A plastic pinion idles against the inside teeth of a turnstile's slewing ring and spreads grease on them. It needs an axle that also feeds it the grease. Heights are from the axle's seat.

- Seat: a round recess 58.2 across and 5 deep in a steel hatch, with a 26 hole through its middle and two M6 threads 46 apart, on a line square to the direction of the mesh.
- Pinion: bore 20, 50 wide, lower face at height 75. At mid-width twelve 3 mm channels lead from its bore to the tooth gaps.
- Grease must go only to the channel that faces the mesh, on one known side.
- Grease arrives from below, through a G1/4 fitting.
- The ring turns at 1 rpm and has 75 teeth to the pinion's 12. The load is light.
- The turning deck passes at height 137.
- The pinion must be replaceable. For this the hatch is lowered, with axle and pinion on it.
- 10 a year.

At 1 × 75/12 = 6.25 rpm and hardly any load, the pinion can run straight on steel with its own grease. That leaves an axle with many drilled and tapped holes, so I chose free-cutting steel, turned and zinc plated.

The journal is 19.8 across, 0.2 under the pinion's bore, and 50.5 long, so a washer screwed on top leaves the pinion 0.5 of end play. A 30 mm shoulder carries the pinion at height 75. It also leaves about 8 mm of wall around the G1/4 thread, which the journal could not.

A 10 mm bore rises from that thread to height 103. One 3 mm outlet at height 100 meets the pinion's channels in turn, and the other channels stay shut against the journal. The bore stops 5.5 short of the M6 hole in the top, so grease can't escape there.

The 58 mm foot centres the post in its recess. Two screws through it keep the post from turning, but they also go in with it half a turn round, and the outlet then faces away from the mesh. So the foot has a punch mark on top, 3 across, on the outlet's side. It must point toward the mesh when the hatch goes up, and the 67 mm between foot and pinion leave it in sight until then.

The model, in CadQuery:

```python
"""Grease post. The lubricating pinion's axle: its outlet faces the mesh, and feeds each channel of the pinion in turn."""

import cadquery as cq

TOP_Z = 470
DECK_Z = 605
RING_T = 65
REGISTER = 3
INNER_Z = DECK_Z + REGISTER - RING_T
WHEEL_FACE = 50
WHEEL_BORE = 20
WHEEL_Z = INNER_Z + 3
HATCH_SPIGOT_L = 6
HATCH_RECESS = 5
POST_D = WHEEL_BORE - 0.2
POST_CHAMFER = 1
POST_Z = TOP_Z + HATCH_SPIGOT_L - HATCH_RECESS
POST_FOOT = (58, 8)
POST_SHOULDER = (30, WHEEL_Z - POST_Z)
POST_SCREWS = 46
POST_BORE_D = 10
POST_OUTLET_D = 3
POST_MARK_D = 3  # punch mark on the foot, on the outlet's side
POST_H, POST_OUTLET_Z = POST_SHOULDER[1] + WHEEL_FACE + 0.5, POST_SHOULDER[1] + WHEEL_FACE / 2
POST_BORE_L = POST_OUTLET_Z + POST_OUTLET_D
G14 = (13.16, 1.337)
G38 = (16.66, 1.337)
M10_FINE = (10, 1)
PORTS = {G14: (11.8, 14), G38: (15.25, 14), M10_FINE: (9, 10)}  # core drill, depth of thread
THREAD = {4: (0.7, 4.5), 5: (0.8, 5.5), 6: (1, 6.6), 8: (1.25, 9), 10: (1.5, 11), 12: (1.75, 13.5), 16: (2, 17.5), 20: (2.5, 22), 24: (3, 26), 30: (3.5, 33)}
TAP_DEPTH = {5: 12, 6: 14, 8: 20, 10: 24, 12: 25, 16: 26}
TAP_RUNOUT = 3  # pitches that the drill goes deeper


def tap(wp, d, depth=None):
    """A blind coarse thread."""
    pitch, depth = THREAD[d][0], depth or TAP_DEPTH[d]
    return wp.cboreHole(d - pitch, d, depth, depth + TAP_RUNOUT * pitch)


def threaded_port(wp, size):
    """A pipe thread or fine thread for a fitting."""
    (d, pitch), (core, depth) = size, PORTS[size]
    return wp.cboreHole(core, d, depth, depth + TAP_RUNOUT * pitch)


(foot_d, foot_t), (shoulder_d, shoulder_h) = POST_FOOT, POST_SHOULDER
post = (
    cq.Workplane("XY")
    .circle(foot_d / 2).extrude(foot_t)
    .faces(">Z").workplane().circle(shoulder_d / 2).extrude(shoulder_h - foot_t)
    .faces(">Z").workplane().circle(POST_D / 2).extrude(POST_H - shoulder_h)
    .faces("<Z or >Z").edges().chamfer(POST_CHAMFER)
)
post = threaded_port(post.faces("<Z").workplane(), G14)
post = post.faces("<Z").workplane().hole(POST_BORE_D, POST_BORE_L)

outlet = cq.Workplane("YZ", origin=(0, 0, POST_OUTLET_Z)).circle(POST_OUTLET_D / 2).extrude(POST_D)
post = post.cut(outlet)

# The punch has a 90 degree point, so the mark is half as deep as it is wide
mark = cq.Solid.makeCone(0, POST_MARK_D / 2, POST_MARK_D / 2, cq.Vector(POST_SCREWS / 2, 0, foot_t - POST_MARK_D / 2))
post = post.cut(mark)

post = tap(post.faces(">Z").workplane(), 6)
post = (
    post.faces("<Z").workplane()
    .pushPoints([(0, -POST_SCREWS / 2), (0, POST_SCREWS / 2)])
    .hole(THREAD[6][1])
)

result = post
```
